A hand lever locks each folding arm of a spray drone open. It turns on the frame's hinge and hooks a pin on the arm. 800 a year; on half of the arms it sits upside down.

Datum: the lever's pivot, x out along the arm, +y away from it.

- Pivot: 10 mm pin in two flanged bushes (12 mm outside, 1 mm flanges), in a fork 42 mm wide. The fork's root is at x = -10 and ends at y = 10, in the edge that stops the open lever.
- Arm's pin: 8 mm, at x = 28, between jaws 40.4 mm apart. When shut, it lies 1.5 mm past the pivot's line, so that load holds the lever shut.
- Lock: a sprung 4 mm plunger on the arm enters 4.5 mm at (41.5, 4), from whichever face is up, and must ride up by itself.
- The arm's side is at y = -10.5; its 50 mm tube runs on at y = -41.
- Opens 35° to a stop.
- Pull on the hook: 3 kN. Hand force: up to 80 N.

The hook carries 3 kN and must fit two pins closely, so I mill the lever from 6061-T6. Hard anodising guards the hook against wear.

It reaches 190 mm from the pivot, for leverage, and lies along the tube. The tip steps out by 3 mm for a finger. The height is 39.8 mm at the hook, to fill the jaws, and tapers to 18 mm at the tip. A triangular window saves more weight.

The slot is 11.4 mm wide and runs on past the pivot's line, so the pin can settle 1.5 mm beyond it, about 3 degrees. The neck beside the slot is the weakest section, 8.9 x 39.8 mm. The pull acts 10 mm from its middle: 8.5 MPa of tension and 57 MPa of bending, about a quarter of yield.

Both faces have the plunger's hole and a conical ramp that lifts it, so one part serves every arm. A flat beside the pivot meets the fork at 35 degrees.

The model, in CadQuery:

```python
"""Latch lever. Its flat hook draws the latch pin home by 1.7 and goes on 3 degrees past dead centre, so the arm's load holds it shut. A cone lifts the plunger as it closes.

The origin is on the tube's axis, where the arm meets the hinge, at half the lever's height; the pivot is at x = 10, y = 41."""

import math
import cadquery as cq

SIDES = (-1, 1)  # lower face, upper face
HEAD_L = 58
HEAD_W = 61
PIN_X = 10
PIN_Y = 41
FORK_R = 10
LUG_R = 9.5
LUG_H = 39.8
BUSH_D = 12
LATCH_X = 38
LATCH_D = 8
LATCH_PAST = 1.5
LOCK_AT = (51.5, 45)
LOCK_D = 4
LOCK_DEPTH = 4.5
LOCK_RAMP = (50.4, 6)
LEVER_WINDOW = [(61, 35), (100, 35.3), (61, 51.5)]  # for lightness
LEVER_L, LEVER_TAPER, LEVER_TIP_H, LEVER_OPEN, HOOK_W = 200, (66, 104), 18, 35, 11.4
LEVER_KICK = (168, 182, 3)  # the tip steps out for a finger: from, to, by


def sin(degrees):
    return math.sin(math.radians(degrees))


def cos(degrees):
    return math.cos(math.radians(degrees))


def outline(corners):
    """A face through corners (u, v), or (u, v, radius) where they are rounded."""
    points = [c[:2] for c in corners]
    sketch = cq.Sketch().polygon(points + points[:1])
    for u, v, radius in (c for c in corners if len(c) == 3):
        sketch = sketch.reset().vertices(cq.selectors.NearestToPointSelector((u, v, 0))).fillet(radius)
    return sketch.reset()


def stop_flat(turn):
    """The direction in which a lug's flat faces, if it meets the fork's root after that turn."""
    return 135 + math.degrees(math.acos(LUG_R / math.hypot(PIN_X, FORK_R))) - turn


flank, (wide, slim), (kick_from, kick_to, kick), reach = stop_flat(LEVER_OPEN), LEVER_TAPER, LEVER_KICK, LATCH_X - PIN_X + (LATCH_D - HOOK_W) / 2
tangent = cq.Vector(PIN_X + LUG_R * cos(flank), PIN_Y + LUG_R * sin(flank))
heel = tangent + cq.Vector(sin(flank), -cos(flank)) * 13
plan = [(PIN_X, PIN_Y), (tangent.x, tangent.y), (heel.x, heel.y, 2), (56, heel.y, 20), (slim, 39, 30), (kick_from, 35.5, 10), (kick_to, 35 + kick, 10), (LEVER_L, 35 + kick, 2.5),
        (LEVER_L, 29 + kick, 2.5), (kick_to, 29 + kick, 10), (kick_from, 29, 10), (slim + 4, 31.2), (HEAD_L - 2, HEAD_W / 2), (PIN_X, PIN_Y - LUG_R)]
half = [(0, LUG_H / 2), (wide, LUG_H / 2, 12), (slim, LEVER_TIP_H / 2 + 1, 12), (LEVER_L, LEVER_TIP_H / 2)]

lever = cq.Workplane("XY", origin=(0, 0, -LUG_H / 2)).placeSketch(outline(plan)).extrude(LUG_H)
lever = lever.union(cq.Workplane("XY", origin=(PIN_X, PIN_Y, -LUG_H / 2)).circle(LUG_R).extrude(LUG_H))

# the hook's slot: an arc about the pivot, then straight on past dead centre
outer, inner = reach + HOOK_W / 2, reach - HOOK_W / 2
hook = (
    cq.Workplane("XY", origin=(PIN_X, PIN_Y, -LUG_H))
    .moveTo(outer * cos(-40), outer * sin(-40))
    .threePointArc((outer * cos(-20), outer * sin(-20)), (outer, 0))
    .lineTo(outer, LATCH_PAST)
    .threePointArc((reach, LATCH_PAST + HOOK_W / 2), (inner, LATCH_PAST))
    .lineTo(inner, 0)
    .threePointArc((inner * cos(-20), inner * sin(-20)), (inner * cos(-40), inner * sin(-40)))
    .threePointArc(
        (reach * cos(-40) + HOOK_W / 2 * sin(-40), reach * sin(-40) - HOOK_W / 2 * cos(-40)),
        (outer * cos(-40), outer * sin(-40)),
    )
    .close()
    .extrude(2 * LUG_H)
)
lever = lever.cut(hook)
lever = lever.cut(cq.Workplane("XY").box(LATCH_D, PIN_Y, 2 * LUG_H).translate((LATCH_X, PIN_Y / 2, 0)))

side = outline(half + [(c[0], -c[1], *c[2:]) for c in half[::-1]])
lever = lever.intersect(cq.Workplane("XZ", origin=(0, 2 * PIN_Y, 0)).placeSketch(side).extrude(4 * PIN_Y))

window = outline([(x, y, 4.1) for x, y in LEVER_WINDOW])
lever = lever.cut(cq.Workplane("XY", origin=(0, 0, -LUG_H)).placeSketch(window).extrude(2 * LUG_H))

lever = lever.cut(cq.Workplane("XY", origin=(PIN_X, PIN_Y, -LUG_H / 2)).circle(BUSH_D / 2).extrude(LUG_H))
ramp_x, ramp = LOCK_RAMP
for s in SIDES:
    lever = lever.cut(
        cq.Workplane("XY", origin=(*LOCK_AT, s * LUG_H / 2)).circle((LOCK_D + 0.5) / 2).extrude(-s * (LOCK_DEPTH + 1.5))
    )
    cone = cq.Solid.makeCone(ramp, 0, ramp, cq.Vector(ramp_x, HEAD_W / 2, s * LUG_H / 2), cq.Vector(0, 0, -s))
    lever = lever.cut(cq.Workplane(obj=cone))

result = lever
```
